Between the middle and last stages of a three-stage planetary gearbox, one rotating part collects the torque of three planets and drives the next three. Its datum is the rear face of the last stage's planets. These have 17 teeth, module 0.6, are 7 mm wide and circle at 9.2 mm; the part must drive them as a 13-tooth sun. The middle stage's planets, 3 mm wide, start 3.2 mm behind the datum and turn on hardened 4 mm rollers, 5.8 mm long, also at 9.2 mm. A fixed ring gear surrounds it all, 27.6 mm across its tips. It passes about 1.5 Nm at 230 rpm and has no bearing of its own. 4,000 a year.

Carrier and sun turn together, so they are one piece. Sintered steel suits it: the plate and the teeth are both straight along the axis and can be pressed in one stroke. It is then hardened, and the pin holes are honed.

- The plate is 3 mm thick, which leaves 0.1 mm of float on each side. It is 26.8 mm across, 0.4 mm clear of the ring's tips, so only the meshes centre it and the planets can share the load. Three flats drop metal between the pins.
- The pin holes are 3.99 mm, a light press for the rollers, which each carry 1.5 / 0.0092 / 3 = 54 N. A 0.2 mm chamfer at the rear leads them in.
- The sun is 7.1 mm long and covers the planets' full width. A tooth shift of 0.35 fits the 9.2 mm orbit and thickens the teeth at the root. The core, 6.7 mm across, sees about 25 MPa in torsion.

The model, in build123d:

```python
"""Second carrier. z = 0 is the plate's front face, 0.1 mm behind the datum; z runs to the rear, so the sun reaches toward -z."""

import math
from functools import cache
from build123d import *

CUT = Mode.SUBTRACT
KEEP = Mode.INTERSECT


def polar(r, *angles):
    return [(r * math.cos(math.radians(a)), r * math.sin(math.radians(a))) for a in angles]


MODULE = 0.6
SUN = 13
SHIFT = 0.35
BACKLASH = 0.03
ORBIT, PLANET_ANGLES = 9.2, (0, 120, 240)
PLANET_PINS = polar(ORBIT, *PLANET_ANGLES)
FLOAT = 0.1
OUTPUT_W = 7
CARRIER_T, CARRIER_D, CARRIER_FLAT = 3, 26.8, 8.9
AXLE_D = 4
CARRIER_GRIP = 0.01


def chamfered(corners):
    """A lathe profile of (diameter, z); a third number chamfers that corner."""
    points = []
    for k, (d, z, *size) in enumerate(corners):
        for near in (corners[k - 1], corners[(k + 1) % len(corners)]) if size else ():
            share = size[0] / math.hypot((near[0] - d) / 2, near[1] - z)
            points.append((d + (near[0] - d) * share, z + (near[1] - z) * share))
        points += [] if size else [(d, z)]
    return points


def half_section(corners):
    """The sketch that a round piece is revolved from."""
    with BuildSketch(Plane.XZ) as section:
        with BuildLine():
            Polyline(*[(d / 2, z) for d, z in chamfered(corners)], close=True)
        make_face()
    return section.sketch


def three_flats(d, flat, z):
    """A carrier's outline: round at the pins, flat between them."""
    with BuildSketch(Plane.XY.offset(z)) as plan:
        Circle(d / 2)
        RegularPolygon(flat, 3, major_radius=False, mode=KEEP)
    return plan.sketch


def flank(teeth, shift, thinning, r0, r1, count=5):
    """Points (radius, angle from the tooth's middle) of a 20 degree involute."""
    alpha, pitch_r = math.radians(20), MODULE * teeth / 2
    base = pitch_r * math.cos(alpha)
    half = (MODULE * (math.pi / 2 + 2 * shift * math.tan(alpha)) - thinning) / (2 * pitch_r) + math.tan(alpha) - alpha
    first, last = (math.sqrt(max(r / base, 1) ** 2 - 1) for r in (r0, r1))
    rolls = [math.sqrt(first**2 + (last**2 - first**2) * k / (count - 1)) for k in range(count)]
    return [(base * math.hypot(1, t), math.degrees(half - t + math.atan(t))) for t in rolls]


@cache
def gear_outline(teeth, shift, thinning=BACKLASH):
    """Outer teeth with round roots; one tooth points along x."""
    root, tip, pitch = MODULE * (teeth / 2 + shift - 1.25), MODULE * (teeth / 2 + shift + 1), 360 / teeth
    side = flank(teeth, shift, thinning, root, tip)
    with BuildSketch() as plan:
        with BuildLine():
            for k in range(teeth):
                rising, falling = ([polar(r, k * pitch + way * a)[0] for r, a in side] for way in (-1, 1))
                Spline(*rising)
                ThreePointArc(rising[-1], *polar(tip, k * pitch), falling[-1])
                Spline(*falling)
                ThreePointArc(falling[0], *polar(root, (k + 0.5) * pitch), *polar(side[0][0], (k + 1) * pitch - side[0][1]))
        make_face()
    return plan.sketch


def turned(*corners):
    with BuildPart() as part:
        revolve(half_section(corners), Axis.Z)
    return part.part


sun_width = OUTPUT_W

hole = AXLE_D - CARRIER_GRIP
with BuildPart() as piece:
    extrude(three_flats(CARRIER_D, CARRIER_FLAT, 0), CARRIER_T)
    fillet(piece.edges().filter_by(Axis.Z), 2)
    extrude(gear_outline(SUN, SHIFT), sun_width + FLOAT, dir=(0, 0, -1))
    with Locations(*PLANET_PINS):
        add(turned((0, 0), (hole, 0), (hole, CARRIER_T - 0.2), (hole + 0.4, CARRIER_T), (0, CARRIER_T)), mode=CUT)

result = piece.part
```
